This drawer has no knob: it is drawn by its key. Datum: the middle of the front's lower edge, on its face; y back, z up.

The opening is 342 mm wide, from z = −0.5 to 71. Beside it the legs are cut back 8 mm, out to x = ±195, and should stop the drawer. The finished outline is 388 x 70 mm, including a bead 3 mm wide all round.

The sides are 9 mm pine, with outer faces at x = ±170.6. A 4 mm bottom lies at z 8–12 and starts at y = 15.5. The lock, 50 x 40 mm, sits on the back with its key axis at z = 50 and 3 x 12 screws at x = ±20, z = 40 and 60. The key is 6 mm round, with a bit 3 mm thick reaching 10.5 mm.

Pulls are about 15 N in use and 100 N when someone tugs it locked. No joint may show from the front. 40 a year.

Every pull goes through the lock into this board and on to the sides, so the corners must hold without relying on glue alone. I use 19 mm mahogany with three half-blind dovetail sockets at each end. They are 8 mm long, which leaves 11 mm of unbroken wood in front.

The front 8 mm is wider than the body and laps over the legs, so the drawer stops there with its face flush. That layer is 382 x 64 mm, leaving 3 mm all round for the bead.

The bottom's groove is 4 mm deep and 4.4 high. It runs out at both ends inside the lowest sockets, where the tails hide it.

The keyhole is 7 mm round with a 4 mm slot reaching 13 mm below the axis, enough for the bit. The lock's pilots are 11 mm deep, so 8 mm of wood remains before the face. All of it is routed from a planed board.

The model, in CadQuery:

```python
"""Drawer front. Its ends lap over the leg heads and stop the drawer there."""

from math import radians, tan
import cadquery as cq

FRAME_W = 408
LEG = 33
SPAN_X = FRAME_W - 2 * LEG
OPENING_H = 71.5
LAP = 8
FRONT_W = 388
BEAD_W = 3
DRAWER_GAP, FRONT_RISE = 1, 0.5  # over and beside the front; the sides carry it clear of the lower rail
KEYHOLE_D, KEY_SLOT_W, KEY_SLOT_L = 7, 4, 11
DRAWER_H = OPENING_H - DRAWER_GAP - FRONT_RISE
DRAWER_W = SPAN_X - 0.8
FRONT_T = 19
SIDE_T = 9
BOTTOM_T = 4
BOTTOM_Z = 8
GROOVE_DEEP = 4
GROOVE_PLAY = 0.2
TAIL_W, TAIL_L, TAIL_ANGLE, TAIL_ZS = 12, 8, 76, (10, 35, 60)  # half-blind dovetails
SIDE_WEB, TAIL_FLARE = SIDE_T - GROOVE_DEEP, TAIL_L / tan(radians(TAIL_ANGLE))
LOCK_PLATE = 1.5
BACKSET = 20
LOCK_HOLES = [(x, z) for x in (-20, 20) for z in (-10, 10)]
KEY_Z = DRAWER_H - BACKSET
HINGE_SCREW = (3, 12, 2.1, 3.3)
TIP_ROOM = 0.5


def block(x, y, z):
    """A box between the two limits given for each axis."""
    return (
        cq.Workplane("XY")
        .box(x[1] - x[0], y[1] - y[0], z[1] - z[0], centered=False)
        .translate((x[0], y[0], z[0]))
    )


def about(size, middle=0):
    return middle - size / 2, middle + size / 2


def pilot_depth(screw, through):
    return screw[1] - through + TIP_ROOM


def pilots(plane, places, screw, through):
    """Pilot holes for screws that first pass through so much of another piece."""
    return plane.pushPoints(places).circle(screw[2] / 2).extrude(pilot_depth(screw, through))


GROOVE_ZS = about(BOTTOM_T + 2 * GROOVE_PLAY, BOTTOM_Z + BOTTOM_T / 2)
SOCKET_END = DRAWER_W / 2 - SIDE_WEB


def tail(width):
    """A dovetail or its socket: flat flanks toward +x, and round on the other side, as the cutter leaves them."""
    wide, narrow = width / 2, width / 2 - TAIL_FLARE
    y0, y1 = about(TAIL_L)
    flat = (
        cq.Workplane("YZ")
        .polyline([(y0, -wide), (y1, -narrow), (y1, narrow), (y0, wide)])
        .close()
        .extrude(SIDE_WEB)
    )
    rounded = (
        cq.Workplane("YZ")
        .polyline([(y0, 0), (y0, -wide), (y1, -narrow), (y1, 0)])
        .close()
        .revolve(180, (0, 0, 0), (1, 0, 0))
    )
    return flat.union(rounded)


socket = tail(TAIL_W)
part = block(about(FRONT_W - 2 * BEAD_W), (0, LAP), (BEAD_W, DRAWER_H - BEAD_W)).union(
    block(about(DRAWER_W), (LAP, FRONT_T), (0, DRAWER_H))
)
for side in (-1, 1):
    turned = socket.rotate((0, 0, 0), (0, 1, 0), 90 - 90 * side)
    for z in TAIL_ZS:
        part = part.cut(turned.translate((side * SOCKET_END, FRONT_T - TAIL_L / 2, z)))
part = part.cut(block(about(DRAWER_W), (FRONT_T - GROOVE_DEEP, FRONT_T), GROOVE_ZS))

keyhole = (
    cq.Workplane("XZ", origin=(0, 0, KEY_Z))
    .circle(KEYHOLE_D / 2)
    .extrude(-FRONT_T)
    .union(
        cq.Workplane("XZ", origin=(0, 0, KEY_Z - KEY_SLOT_L / 2))
        .slot2D(KEY_SLOT_L + KEY_SLOT_W, KEY_SLOT_W, 90)
        .extrude(-FRONT_T)
    )
)
part = part.cut(keyhole)

lock_plane = cq.Workplane("XZ", origin=(0, FRONT_T, KEY_Z))
part = part.cut(pilots(lock_plane, LOCK_HOLES, HINGE_SCREW, LOCK_PLATE))

result = part
```
